Design the middle layer of a soft leaf that curls upward under air. It holds the air, spreads it along the leaf, and ties the skins above and below together.

Datum: the leaf's inlet edge, on the centre line, at the underside. Below is a soft silicone sheet 1.5 mm thick, 20 mm wide at 0, 90 mm at 79 mm and pointed at 150 mm. Above goes a firm silicone roof, 11 mm wide at 7.5 mm, 70.5 mm at 78 mm and 2 mm at 129.5 mm. Both skins are platinum-cure and are bonded on.

A 3 mm air tube enters on the centre line at the blunt end, bedded in adhesive as far as 13 mm; its open end lies at 18 mm. The neutral axis is about 5 mm up. At 36 kPa the air must give 9 N mm about the crosswise line at 63 mm; the peak is 40 kPa. The working pose curls 50 degrees about a 104 mm underside radius, centred at 67 mm. We build 20 a year, in changing patterns.

Air has to reach most of the width without leaving the skins untied, so I cut a fishbone: a 7 mm channel with nine crosswise rib pairs, spanning 14 to 53 mm to follow the kite. The layer is 3 mm thick, which suits the tube. Near the 63 mm line the chamber section is 43 x 3 = 129 mm², centred 3 mm up. With a lever of about 2 mm, 36 kPa gives 0.036 x 129 x 2 = 9.3 N mm.

Soft platinum-cure silicone, Shore A 15, stretches with the lower skin and cures to both. Every opening goes right through, so a laser cuts the layer from flat cast sheet, fishbone first, with no mould.

The walls are at least 2.7 mm thick beside the channel, and their ends are rounded to 1 mm against peeling. The tube's slot is 4 mm wide, which leaves 0.5 mm a side for adhesive, and it has a small lead-in.

The model, in FreeCAD:

```python
"""Chamber body, drawn curled in the working pose, though it is cut flat.

Sizes are those of the flat layer: s runs along it from the leaf's inlet edge. The origin is not at that edge:
x = 0 is where this layer's curl begins, at s = 22.9, and z = 0 is the leaf's underside there.
"""

import math
import FreeCAD as App
import Part
from FreeCAD import Vector

SHEET_T = 1.5
CHAMBER_H = 3
BODY = (SHEET_T, CHAMBER_H)
LENGTH = 150
BODY_FROM, BODY_CORNER = 6, 78
BODY_OUTLINE = [(BODY_FROM, 12), (BODY_CORNER, 72), (131, 3)]
BODY_HOLLOWS = [1.2, -0.7]  # toward the tip the edges are a little full, which leaves a bonded rim of about 3 at the least
CHANNEL_FROM, CHANNEL_W = 14, 7
RIBS = [(38, 14, 2.5), (45, 21, 5), (54, 32, 6), (64, 43, 8), (76, 53, 11), (88, 44, 8), (98, 34, 6), (107, 25, 5), (115, 14, 4)]
RIB_TAPER = 0.85  # share of a rib's width that is left at its ends
END_R_PER_W = 0.3
ROOT_R = 1  # the walls between the ribs end round, so that no corner starts to peel
CURL = 50  # from the inlet end to the tip
CURL_AT, CURL_R = 67, 104  # its middle, and its radius at the underside
CURL_CENTRE = Vector(0, 0, CURL_R)
SLOT_W, SLOT_CHAMFER = 4, 0.5  # the tube slides in with 0.5 to spare at each side, and the bond films add 0.2 above and below


def curl_of(layer):
    """The radius of a layer's middle plane in the working pose, and the s at which its curl begins and ends."""
    underside, thickness = layer
    radius = CURL_R - underside - thickness / 2
    half = radius * math.radians(CURL) / 2
    return radius, CURL_AT - half, CURL_AT + half


def station(layer, s, h=0.0):
    """The placement that touches a layer at s in the working pose, h above its middle: x toward the tip, z upward."""
    radius, start, end = curl_of(layer)
    on_arc = min(max(s, start), end)
    slope = (on_arc - start) / radius
    along, up = Vector(math.cos(slope), 0, math.sin(slope)), Vector(-math.sin(slope), 0, math.cos(slope))
    origin = CURL_CENTRE - up * (radius - h) + along * (s - on_arc)
    return App.Placement(origin, App.Rotation(Vector(0, -1, 0), math.degrees(slope)))


def strip(layer, first, last, width):
    """A straight-sided length of a layer, from before its curl to behind it."""
    _, start, end = curl_of(layer)
    stops = (first, start, CURL_AT, end, last)
    low, high = ([station(layer, s, side * layer[1] / 2).Base for s in stops] for side in (-1, 1))
    outline = Part.Wire([
        Part.Arc(*low[1:4]).toShape(),
        Part.makePolygon([low[3], low[4], high[4], high[3]]),
        Part.Arc(*high[1:4]).toShape(),
        Part.makePolygon([high[1], high[0], low[0], low[1]]),
    ])
    return Part.Face(outline).translated(Vector(0, -width / 2, 0)).extrude(Vector(0, width, 0))


def long_edges(outline, hollows):
    """The two arcs on the +y side of an outline."""
    corners = [Vector(s, width / 2, 0) for s, width in outline]
    arcs = []
    for a, b, hollow in zip(corners, corners[1:], hollows):
        inward = (b - a).cross(Vector(0, 0, 1)).normalize()
        arcs.append(Part.Arc(a, (a + b) * 0.5 + inward * hollow, b))
    return arcs


def kite(layer, outline, hollows, steps=12):
    """A layer trimmed to an outline."""
    lofts = []
    for edge in long_edges(outline, hollows):
        sections = []
        for point in edge.discretize(steps + 1):
            place = station(layer, point.x)
            y, z = point.y, layer[1]
            corners = [(-y, -z), (y, -z), (y, z), (-y, z), (-y, -z)]
            sections.append(Part.makePolygon([place.multVec(Vector(0, *corner)) for corner in corners]))
        lofts.append(Part.makeLoft(sections, True, False, False, 8))
    return lofts[0].fuse(lofts[1]).common(strip(layer, -1, LENGTH + 1, LENGTH))


def rounded(corners):
    """A face from its corners, each given as x, y and radius."""
    points = [Vector(x, y, 0) for x, y, _ in corners]
    edges, ends = [], []
    for k, (_, _, radius) in enumerate(corners):
        corner = points[k]
        if not radius:
            ends.append((corner, corner))
            continue
        back = (points[k - 1] - corner).normalize()
        ahead = (points[(k + 1) % len(points)] - corner).normalize()
        half = back.getAngle(ahead) / 2
        reach = radius / math.tan(half)
        middle = corner + (back + ahead).normalize() * (radius / math.sin(half) - radius)
        ends.append((corner + back * reach, corner + ahead * reach))
        edges.append((k, Part.Arc(ends[k][0], middle, ends[k][1]).toShape()))
    arcs = dict(edges)
    outline = []
    for k in range(len(points)):
        if k in arcs:
            outline.append(arcs[k])
        outline.append(Part.LineSegment(ends[k][1], ends[(k + 1) % len(points)][0]).toShape())
    return Part.Face(Part.Wire(outline))


def rib(span, width, last):
    """A pair of ribs about its own middle, with the rounded roots by which it opens into the channel."""
    half, end, stub = width / 2, RIB_TAPER * width / 2, width / 2 + ROOT_R
    root = half - (half - end) * CHANNEL_W / span
    end_r = END_R_PER_W * width
    upper = [(-end, span / 2, end_r), (-root, CHANNEL_W / 2, ROOT_R), (-stub, CHANNEL_W / 2, 0)]
    left = upper + [(x, -y, r) for x, y, r in reversed(upper)]
    if last:
        right = [(end, -span / 2, end_r), (half, 0, 0), (end, span / 2, end_r)]
    else:
        right = [(-x, -y, r) for x, y, r in left]
    return rounded(left + right)


def inlet():
    """The tube's slot with its lead-in, and the round start of the channel, about that start."""
    mouth, half = BODY_FROM - CHANNEL_FROM, SLOT_W / 2
    meet = CHANNEL_W / 2 - math.sqrt((CHANNEL_W / 2) ** 2 - half ** 2)
    side = [(mouth - SLOT_CHAMFER, half + 2 * SLOT_CHAMFER), (mouth + SLOT_CHAMFER, half), (meet, half)]
    slot = [Vector(x, y, 0) for x, y in reversed(side)] + [Vector(x, -y, 0) for x, y in side]
    start = Part.Arc(slot[-1], Vector(CHANNEL_W, 0, 0), slot[0])
    return Part.Face(Part.Wire([Part.makePolygon(slot), start.toShape()]))


CHANNEL_RUN = (CHANNEL_FROM + CHANNEL_W / 2, RIBS[-1][0])
OPENINGS = [(CHANNEL_FROM, inlet()), *((s, rib(span, width, last=s == CHANNEL_RUN[1])) for s, span, width in RIBS)]

body = kite(BODY, BODY_OUTLINE, BODY_HOLLOWS)
body = body.cut(strip(BODY, *CHANNEL_RUN, CHANNEL_W))
for s, opening in OPENINGS:
    cutter = opening.translated(Vector(0, 0, -CHAMBER_H)).extrude(Vector(0, 0, 2 * CHAMBER_H))
    body = body.cut(cutter.transformed(station(BODY, s).toMatrix()))

result = body.removeSplitter()
Part.show(result)
```
